We need the white panel that closes the left side of a floor robot's body; 2,000 a year. Datum: floor under the body's centre, x left, y rear, z up, in mm.

Its outer face is a plane through x 204 at y -108, z 96. It falls inward 0.7° toward the rear and 1.6° upward. Neighbours lie flush or nearly so: a shell ends at y -108.4 and another starts at y 192.4. A dark panel lies below and behind, its edge running through (y, z) -108, 95.6; 6, 95.6; 71, 437; 192, 469, with 30 radii. The free upper edge rises from z 513 in front to 551 at y 160. Above z 508 a cover stands 4.4 or more inside the outer face.

Fixings: M4 nuts in a plate with its top at z 427, at (x, y) 174.2, -66 and 173, 40. A 4 mm stud stands 5 above z 102 at 183.2, -60. It goes on from the side, and people lean on it with 50 N.

This is a large, visible, flat piece that needs hidden fixings, so I mould it in ABS and draw it off sideways. The cover leaves at least 4.4 mm inside the outer face, which allows a 3 mm wall.

A plain 3 mm sheet this size would drum and bow. Two upright and three level ribs, at most 1.8 mm thick, stand 4.5 mm behind the wall. They stay below the cover. They are too shallow for the 50 N, though. Between the upper and lower lugs, 325 mm apart, the panel alone is a beam some 130 mm wide, with two ribs 1.7 mm thick at mid-height and a second moment of 525 mm⁴. Leaned on halfway, it would bow by up to 31 mm (ABS, 2,200 MPa), and the ribs' tips would see 45 MPa, about where ABS yields. So four hollow posts stand behind the wall, 14 mm across and 1.8 mm thick at their roots, at y -80 and 15, z 220 and 350. Draft thins them to about 1 mm at their tips. They end 0.5 mm short of the frame's steel side plate, whose outer face is at x 154. The longest span below the upper lugs is then 130 mm, which bows about 2 mm at 18 MPa.

The tail is weak too. It runs on 152 mm behind the rear lug, and the cover, which starts at z 520 there, backs only its upper part. Pushed with 50 N at its lower rear corner, it would twist in by some 20 mm. So a fifth such post, about 6 mm long, stands at y 170, z 480. I ask the designer of the steel plate at z 427 for a tab that it can meet: 30 mm wide, centred on y 170, and bent up at the plate's edge to z 490, with its outer face at x 180.4. The post ends 0.5 mm short of that face, and does nothing until the plate has the tab. From the rear lug to that post is 140 mm, which bows about 5 mm at 33 MPa.

Three lugs reach in from the wall and lie on the plates. The two upper ones have slots that open inward, which take up scatter from side to side. The lower lug has a 4.5 mm round hole, which runs across the draw, so a small slide in the mould forms it from below. The panel drops on to the stud there, which fixes it fore and aft without a screw that nobody could reach. The edges keep a 0.4 mm seam to the neighbours.

Where they meet the 3 mm wall, lugs, ribs and posts are at most 1.8 mm thick, 60% of the wall. Lugs of 2.9 mm and ribs of 2 mm would show as sink marks on the outer face. The lugs draw off sideways too, so they can't thicken again further in: under the screws' heads they are 1.5 mm.

The part in build123d (millimetres):

```python
"""Left side panel."""

import functools
from math import cos, hypot, radians, sin, sqrt, tan
from build123d import *

SHELL_Z = 96
HALF_WIDTH, FRONT_Y, REAR_Y = 204, -268, 284
FRONT_BOW, REAR_BOW = 800, 1500  # radii of the front and rear faces
FRONT_CORNER, REAR_CORNER = 112, 85
SEAM_Y, TAIL_Y = -108, 192  # seams at both ends of the side panels
FRONT_TAPER, REAR_TAPER, LEAN = 1.5, 0.7, 1.6
WALL = 3
SEAM = 0.4
DRAFT = 1
BRIM_Z, BRIM_TOP, BRIM_BREAK_Y = 490, 551, 160  # the white shells' upper edge: at the front, at the rear, and where it levels out
BAND_TOP = 494
BAND_SLOPE = 15
LEG_FRONT_Y = 6
LEG_SLOPE = 10.8
LEG_ROUND = 30
LUG_INSET = 20
LUG_T = 1.48  # with draft, 1.8 where a lug meets the wall
LUG_W = 20
PROP_D, PROP_WALL, PROP_GAP = 14, 1.8, 0.5  # hollow posts that back the panel
PROPS = (-80, 220, 154), (-80, 350, 154), (15, 220, 154), (15, 350, 154), (170, 480, 180.4)  # y, z, and x of the steel face that each one meets
BASE_Z, BASE_T, SHEET = 99, 3, 2
BASE_TOP = BASE_Z + BASE_T
FRAME_Z = 425
FRAME_TOP = FRAME_Z + SHEET
CLEAR = {3: 3.4, 4: 4.5, 5: 5.5, 6: 6.6}  # clearance holes
SIDES = (1, -1)
UP = (0, 0, 1)
LEFT = (1, 0, 0)
RIGHT = (-1, 0, 0)
FAR = 700


def slope(angle):
    return tan(radians(angle))


def facing(at, way):
    """A plane at a point, looking one way; its x lies along the product's x, or along y on the sides."""
    return Plane(at, x_dir=(0, way[0], 0) if abs(way[0]) > 0.9 else (1, 0, 0), z_dir=way)


def seat(at, way):
    return facing(at, way).location


def polygon(*corners):
    """A face through corners (u, v), or (u, v, radius) where they are rounded."""
    face = Face(Wire.make_polygon([c[:2] for c in corners]))
    for c in (c for c in corners if len(c) > 2 and c[2] > 0):
        face = face.fillet_2d(c[2], [min(face.vertices(), key=lambda v: hypot(v.X - c[0], v.Y - c[1]))])
    return face if face.normal_at().Z > 0 else -face


def oblong(u0, u1, v0, v1, r=0):
    return polygon((u0, v0, r), (u1, v0, r), (u1, v1, r), (u0, v1, r))


def stadium(length, width):
    a, r = (length - width) / 2, width / 2
    return Face(Wire([Edge.make_line((-a, -r), (a, -r)), Edge.make_three_point_arc((a, -r), (a + r, 0), (a, r)),
                      Edge.make_line((a, r), (-a, r)), Edge.make_three_point_arc((-a, r), (-a - r, 0), (-a, -r))]))


def disc(d):
    return Face(Wire.make_circle(d / 2))


def across(face, x0=-FAR, x1=FAR):
    """An outline in (y, z), drawn out along x."""
    return Solid.extrude(Plane.YZ.offset(x0) * face, (x1 - x0, 0, 0))


def upright(face, z0=-FAR, z1=FAR):
    """An outline in (x, y), drawn out along z."""
    return Solid.extrude(Plane.XY.offset(z0) * face, (0, 0, z1 - z0))


def ruled(*sections):
    return Solid.make_loft([s.outer_wire() for s in sections], ruled=True)


def drafted(plane, outline, length, angle=DRAFT):
    """outline(grow) drawn out from a plane; its sides lean in by the angle."""
    return ruled(plane * outline(0), plane.offset(length) * outline(-abs(length) * slope(angle)))


def peg(at, way, d, length, angle=DRAFT):
    return Solid.make_cone(d / 2, d / 2 - length * slope(angle), length, facing(at, way)) if angle else Solid.make_cylinder(d / 2, length, facing(at, way))


def corner_centre(half, end_y, bow, r, taper):
    """The centre of a corner that joins an end face to the left flank."""
    way, y = (1 if end_y > 0 else -1), end_y
    for _ in range(30):
        x = half - abs(y - SEAM_Y) * slope(taper) - r / cos(radians(taper))
        y = end_y - way * bow + way * sqrt((bow - r) ** 2 - x * x)
    return Vector(x, y)


def plan(z, inset=0, half=HALF_WIDTH, ends=(FRONT_Y, REAR_Y), corners=(FRONT_CORNER, REAR_CORNER)):
    """The body's outline at a height: bowed ends, round corners, and flanks that taper from the seam."""
    edges, flanks = [], []
    for way, end_y, bow, r, taper in zip((-1, 1), ends, (FRONT_BOW, REAR_BOW), corners, (FRONT_TAPER, REAR_TAPER)):
        centre = corner_centre(half, end_y, bow, r, taper)
        to_end, to_flank = (centre - Vector(0, end_y - way * bow)).normalized(), Vector(cos(radians(taper)), way * sin(radians(taper)))
        arc = [centre + n.normalized() * (r - inset) for n in (to_end, to_end + to_flank, to_flank)]
        edges += [Edge.make_three_point_arc(*[(s * p.X, p.Y) for p in arc]) for s in SIDES]
        edges.append(Edge.make_three_point_arc((-arc[0].X, arc[0].Y), (0, end_y - way * inset), arc[0]))
        flanks.append((arc[2], -way * slope(taper)))
    (a, rise), (b, fall) = flanks
    y = (b.X - a.X + rise * a.Y - fall * b.Y) / (rise - fall)
    edges += [Edge.make_line((s * p.X, p.Y), (s * (a.X + rise * (y - a.Y)), y)) for p in (a, b) for s in SIDES]
    start = edges[2]
    face = Face(Wire([start, edges[0], edges[6], edges[8], edges[3], edges[5], edges[4], edges[9], edges[7], edges[1]]))
    return Pos(0, 0, z) * (face if face.normal_at().Z > 0 else -face)


def lean_in(z):
    return (z - SHELL_Z) * slope(LEAN)


@functools.cache
def skin(inset=0):
    """The solid body, less an even layer."""
    faces = ruled(*[plan(z, inset + lean_in(z)) for z in (-40, 640)]).faces()
    return Solid(Shell([Face(Wire.make_polygon([edge @ 0 for edge in f.outer_wire().order_edges()])) if f.geom_type == GeomType.BSPLINE else f for f in faces])).fix()


def flank_x(y, z):
    return HALF_WIDTH - (y - SEAM_Y) * slope(REAR_TAPER) - lean_in(z)


def brim(drop=0):
    """What lies under the white shells' upper edge."""
    rise = (BRIM_TOP - BRIM_Z) / (BRIM_BREAK_Y - FRONT_Y)
    return across(polygon((FRONT_Y - 100, -50), (FAR, -50), (FAR, BRIM_TOP - drop), (BRIM_BREAK_Y, BRIM_TOP - drop, 200), (FRONT_Y - 100, BRIM_Z - 100 * rise - drop)))


def band_edge(top, foot_y, foot_end, shift):
    """One edge of the black band in side view: along the back, down the leg and round its foot; shift moves it up and forward."""
    foot_y, top, foot_z = foot_y - shift, top + shift, SHELL_Z - SEAM + abs(shift)
    knee_y = (foot_y + (top - REAR_Y * slope(BAND_SLOPE) - SHELL_Z) * slope(LEG_SLOPE)) / (1 - slope(BAND_SLOPE) * slope(LEG_SLOPE))
    return [(REAR_Y + 100, top + 100 * slope(BAND_SLOPE)), (knee_y, top - (REAR_Y - knee_y) * slope(BAND_SLOPE), LEG_ROUND), (foot_y, foot_z, LEG_ROUND), (foot_end, foot_z)]


def above_band(shift=SEAM):
    return across(polygon(*band_edge(BAND_TOP, LEG_FRONT_Y, -FAR, shift), (-FAR, FAR), (REAR_Y + 100, FAR)))


def between(y0, y1, x0=-FAR):
    return upright(oblong(x0, FAR, y0, y1))


def both(x, y, z, way=UP):
    """A seat on the left and its twin on the right."""
    return [seat((s * x, y, z), (s * way[0], way[1], way[2])) for s in SIDES]


def side_lugs(y, z):
    return both(flank_x(y, z) - LUG_INSET, y, z)


PANEL_PEGS, PANEL_LUGS = side_lugs(-60, BASE_TOP), side_lugs(-66, FRAME_TOP) + side_lugs(40, FRAME_TOP)
LUG_GRIP = LUG_T + 0.1


def lug(at, out, reach=30, slotted=True):
    """A lug that lies on a plate at a screw's seat, and grows toward the wall; one that drops on a peg has a hole in place of the slot."""
    frame, k = Plane(at.position, x_dir=out, z_dir=Plane(at).z_dir).location, slope(0.55)
    bar = ruled(*[Plane.YZ.offset(u) * oblong(-LUG_W / 2 - 2 * k * u, LUG_W / 2 + 2 * k * u, k * (7 - u), LUG_GRIP - 0.04 + k * u) for u in (-7, reach)])
    return frame * (bar - upright(Pos(-10, 0) * stadium(20 + CLEAR[4], CLEAR[4]) if slotted else disc(CLEAR[4]), -5, 5))


def rib(plane, u0, u1, v0, v1, height):
    return drafted(plane, lambda g: oblong(u0 - g, u1 + g, v0 - g, v1 + g), height, 0.6)


def side_ribs(inset, lines):
    """Ribs behind a left panel, each (y0, y1, z0, z1)."""
    ribs = [rib(Plane.YZ.offset(flank_x(y0, z0) - inset), y0, y1, z0, z1, -22) for y0, y1, z0, z1 in lines]
    return Compound(ribs[0].fuse(*ribs[1:]).solids()) & (skin(inset + 1.5) - skin(inset + WALL + 4.5))


def prop(y, z, steel_x):
    """A hollow post behind a left panel, rooted in its wall; it ends just short of the steel."""
    root = (flank_x(y, z) - WALL / 2, y, z)
    length = root[0] - steel_x - PROP_GAP
    return peg(root, RIGHT, PROP_D, length, 0.55) - peg(root, RIGHT, PROP_D - 2 * PROP_WALL, length, -0.55)


@functools.cache
def make_side_panel_left():
    with BuildPart() as panel:
        add(skin(0) - skin(WALL))
        add(side_ribs(0, [(-98, -96.14, 112, 490), (-34, -32.14, 125, 500), (-104, 15, 200, 201.86), (-104, 35, 310, 311.86), (-104, 120, 468, 469.86)]))  # at most 1.8 thick at the wall
        add(above_band() & brim() & between(SEAM_Y, TAIL_Y, 0), mode=Mode.INTERSECT)
        add([lug(at, LEFT) & skin(1.5) for at in PANEL_LUGS[::2]] + [lug(PANEL_PEGS[0], LEFT, slotted=False) & skin(1.5)])
        add([prop(*place) for place in PROPS])
    return panel.part


result = make_side_panel_left()
```
